This panel closes the 110 mm opening under a hanging robot's body and carries what a fitter reaches from below. It seats on a 142 mm land with six M5 threads on a 132 mm circle, the first on the x axis, over a 3 mm foam ring in a 2 mm rebate. It holds a cable socket and a battery holder, both with M20 threads and 24 mm nuts; three M16 push buttons with 18 mm nuts; and an M5 press-in earth stud. Inside, three M3 pillars, 5.5 mm across flats, carry a circuit board with holes 43 mm from the centre at 60°, 180° and 300°, seen from below. Loads are a finger's push and a plug's pull. Spray reaches the outside, IP55 is needed, and 200 a year are wanted.

Everything here is a hole in a flat panel, so it is laser-cut from 3 mm 5052 and tumbled to take off the burr.

The nuts decide the layout, since all of them must pass the 110 mm opening. The cable socket sits in the middle. The buttons stand 30 mm out at 30°, 150° and 270°, which leaves over 5 mm between the corners of their nuts and the socket's. The battery holder is 36 mm out at 210°; its nut reaches 50 mm from the centre, inside the opening's 55, and clears the nearest pillar by about 4 mm.

Holes are 20.3 mm for the M20 threads and 16.2 for the buttons. The earth stud's 5 mm hole is 24 mm from the centre. The plate is 143 mm across and powder coated outside; the inner face stays bare, so the stud and the seat make contact.

The model, in FreeCAD:

```python
"""Belly plate, drawn as seen from below: z = 0 on the seat, and z points down to the coated outer face."""

import math
import FreeCAD as App
import Part
from FreeCAD import Vector

CLEAR = {3: 3.4, 4: 4.5, 5: 5.5, 6: 6.6, 8: 9, 10: 11, 12: 13.5}
BELLY_PCD = 132
BELLY_SCREWS = 6
PLATE_T = 3
BELLY_PLATE_D = 143
BUTTON_R = 30
STANDOFF_R = 43
CELL_R = 36
CELL_AZIMUTH = 150
STUD_HOLE = 5
BELLY_STUD = (0, 24)


def polar(r, angle):
    return (r * math.cos(math.radians(angle)), r * math.sin(math.radians(angle)))


def ring_of(diameter, count, start=0):
    return [polar(diameter / 2, start + 360 * k / count) for k in range(count)]


BELLY_HOLES = ring_of(BELLY_PCD, BELLY_SCREWS)
BUTTONS = ring_of(2 * BUTTON_R, 3, 30)
STANDOFFS = ring_of(2 * STANDOFF_R, 3, 60)
CELL_AT = polar(CELL_R, -CELL_AZIMUTH)
PANEL_HOLE = 16.2
SOCKET_HOLE = 20.3


def holes(diameter, places):
    return [Part.makeCylinder(diameter / 2, PLATE_T + 2, Vector(x, y, -1)) for x, y in places]


plate = Part.makeCylinder(BELLY_PLATE_D / 2, PLATE_T)
plate = plate.cut(
    holes(SOCKET_HOLE, [(0, 0), CELL_AT])
    + holes(STUD_HOLE, [BELLY_STUD])
    + holes(CLEAR[5], BELLY_HOLES)
    + holes(PANEL_HOLE, BUTTONS)
    + holes(CLEAR[3], STANDOFFS)
)

result = plate
Part.show(result)
```
